This piece sits on the end of the left thigh's hub, inside the robot's torso. It links the leg to a see-saw that makes both legs swing in opposition, and it drives the arm's push rod.

Datum: the hip axis at the hub's shoulder, x forward, y up, z toward the robot's middle.
- Hub end: a key 4.5 long, 11.4 in diameter, with level flats 8.6 apart and 0.6° of draft. A 1.9 hole runs into its end.
- See-saw: a 5.5 ball at x = 11, z = 2.7. The leg swings ±10°.
- Push rod: an eye of 4.6 bore, 2.4 thick, centred at z = 4.45. It sits 14 from the axis, 50° above horizontal toward the rear.
- A torso wall at z = -0.4 has a 12 mm bearing for the hub. Your piece must stop the leg pulling out of it.
- A fixed steel shaft, 4 in diameter, runs past your piece parallel to the hip axis, at x = -11, y = 0. Your piece must clear it through the whole swing.

Loads: 50 N up or down at the ball, 8 N along the rod. We need 100,000 a year.

A ball slides in this piece and a rod turns on it, both without service, so it is moulded in acetal.

The body is 4.5 mm thick, as long as the key, and 16.6 mm high. It can't follow the hub through the 12 mm bearing. The keyed bore has only 0.02 mm of play and follows the key's draft. A 1.3 mm cap closes its end, and one screw through the cap pulls the piece home.

The fork opens forward, and its slot is 5.65 mm wide, 0.15 more than the ball, because play here becomes slack in the stride. With 50 N about 3 mm from the root, a prong 5.3 × 4.5 mm sees 150 / 21 = 7 MPa.

An arm 7 mm wide and 3 thick carries the rod's pin. The pin is 4.4 mm in diameter and 2.9 long, so the rod keeps 0.5 mm of end play under a washer-head screw in the pin's 1.9 hole.

The fixed shaft's near side is 11 - 2 = 9 mm from the hip axis. The body's back is rounded to pass it: within the ±10° swing it reaches 8.35 mm at most, which leaves 0.65 mm. The arm comes no nearer to the shaft than 40°, and clears it by 11 × sin 40° - 3.5 - 2 = 1.6 mm.

The model, in build123d:

```python
"""Left hip crank. Seen from the middle of the robot. Its fork takes the rocker's ball, its pin the arm's rod."""

import math
from build123d import *

RIB = 1.3
DRAFT = 0.6
PILOT = 1.9
SCREW_HOLE = 2.6
PLAY, SNUG = 0.25, 0.15  # running play, and that of the pivots which keep the robot upright
HUB = 12
HIP_KEY = (11.4, 8.6)
KEY_L = 4.5
CRANK_T = 3
FORK_R = 11
FORK_W = 8.3
ROCKER_BALL = 5.5
HIP_CRANK_R = 14
HIP_CRANK_AT = 50
ROD_T, CRANK_PIN = 2.4, 4.4


def polar(r, degrees, about=(0, 0)):
    return about[0] + r * math.cos(math.radians(degrees)), about[1] + r * math.sin(math.radians(degrees))


def lean(height, degrees=DRAFT):
    return abs(height) * math.tan(math.radians(degrees))


def box(x0, x1, y0, y1, r=0):
    return [(x0, y0, r), (x1, y0, r), (x1, y1, r), (x0, y1, r)]


def turns(corners):
    """For each corner: its point, the ways in and out, and the angle it turns by, positive where the outline is convex."""
    points = [Vector(c[0], c[1]) for c in corners]
    hand = math.copysign(1, sum(p.cross(q).Z for p, q in zip(points, points[1:] + points[:1])))
    for k, p in enumerate(points):
        into, out = (p - points[k - 1]).normalized(), (points[(k + 1) % len(points)] - p).normalized()
        yield p, into, out, hand * math.atan2(into.cross(out).Z, into.dot(out)), hand


def inset(corners, by):
    moved = []
    for corner, (p, into, out, angle, hand) in zip(corners, turns(corners)):
        p += Vector(0, 0, hand).cross(into + out) * (by / (1 + into.dot(out)))
        r = corner[2] if len(corner) > 2 else 0
        moved.append((p.X, p.Y, r and max(r - math.copysign(1, angle) * by, 0.2)))
    return moved


def shares(corners):
    """The share of the side before and of the side after that each corner's radius takes."""
    sides = [math.dist(c[:2], d[:2]) for c, d in zip(corners, corners[1:] + corners[:1])]
    wants = [c[2] * math.tan(abs(turn[3]) / 2) for c, turn in zip(corners, turns(corners))]
    fits = [min(1, 0.96 * side / (a + b + 1e-9)) for side, a, b in zip(sides, wants, wants[1:] + wants[:1])]
    takes = [want * min(fits[k - 1], fits[k]) for k, want in enumerate(wants)]
    return [(take / sides[k - 1], take / sides[k]) for k, take in enumerate(takes)]


def outline(corners, z=0):
    points, edges, ends = [Vector(c[0], c[1], z) for c in corners], [], []
    for k, (before, after) in enumerate(shares(corners)):
        p = points[k]
        ends.append((p + (points[k - 1] - p) * before, p + (points[(k + 1) % len(points)] - p) * after))
    for k, (start, end) in enumerate(ends):
        if (end - start).length > 1e-6:
            edges.append(Edge.make_tangent_arc(start, points[k] - start, end))
        edges.append(Edge.make_line(end, ends[(k + 1) % len(ends)][0]))
    return Wire(edges)


def taper(first, z0, last, z1):
    return Solid.make_loft([outline(first, z0), outline(last, z1)], ruled=True)


def slab(corners, z0, z1, draft=DRAFT):
    """A prism that has these corners at z0 and narrows toward z1; a negative draft widens it."""
    return taper(corners, z0, inset(corners, lean(z1 - z0, draft)), z1) if draft else Solid.extrude(Face(outline(corners, z0)), (0, 0, z1 - z0))


def peg(at, d, z0, z1, draft=DRAFT):
    """A round pin of diameter d at z0 that narrows toward z1; a negative draft widens it."""
    plane = Plane((at[0], at[1], z0), x_dir=(0.8, 0.6, 0), z_dir=(0, 0, z1 - z0))
    return Solid.make_cone(d / 2, d / 2 - lean(z1 - z0, draft), abs(z1 - z0), plane) if draft else Solid.make_cylinder(d / 2, abs(z1 - z0), plane)


def flipped(point, side):
    return side * point[0], *point[1:]


def keyed_end(at, key, z0, z1, play=0.0, draft=0):
    """A shaft's end with two flats; key is its diameter and its width across them at z0."""
    d, flats = (size + play for size in key)
    return peg(at, d, z0, z1, draft) & slab(box(at[0] - d, at[0] + d, at[1] - flats / 2, at[1] + flats / 2), z0, z1, draft)


def crank_pin(at):
    return peg(at, CRANK_PIN, CRANK_T, CRANK_T + ROD_T + 2 * PLAY, 0)


pin, slot = flipped(polar(HIP_CRANK_R, HIP_CRANK_AT), -1), (ROCKER_BALL + SNUG) / 2
with BuildPart() as crank:
    with BuildSketch():
        SlotArc(Edge.make_line((0, 0), pin), 7)
    extrude(amount=CRANK_T)
    add(slab([(-FORK_W, -FORK_W, FORK_W), (FORK_R - 3, -FORK_W, 6), (FORK_R + 3, -5.5, 1), (FORK_R + 3, 5.5, 1), (FORK_R - 3, FORK_W, 6), (-FORK_W, FORK_W, FORK_W)], 0, KEY_L))
    add(slab(box(FORK_R - slot - 0.4, FORK_R + 6, -slot, slot, 2), 0, KEY_L, 0), mode=Mode.SUBTRACT)
    add([crank_pin(pin), peg((0, 0), HUB + 2, KEY_L, KEY_L + RIB, 1)])
    add([keyed_end((0, 0), HIP_KEY, 0, KEY_L, 0.02, DRAFT), peg((0, 0), SCREW_HOLE, 0, 9, 0), peg(pin, PILOT, 7, 0)], mode=Mode.SUBTRACT)

result = crank.part
```
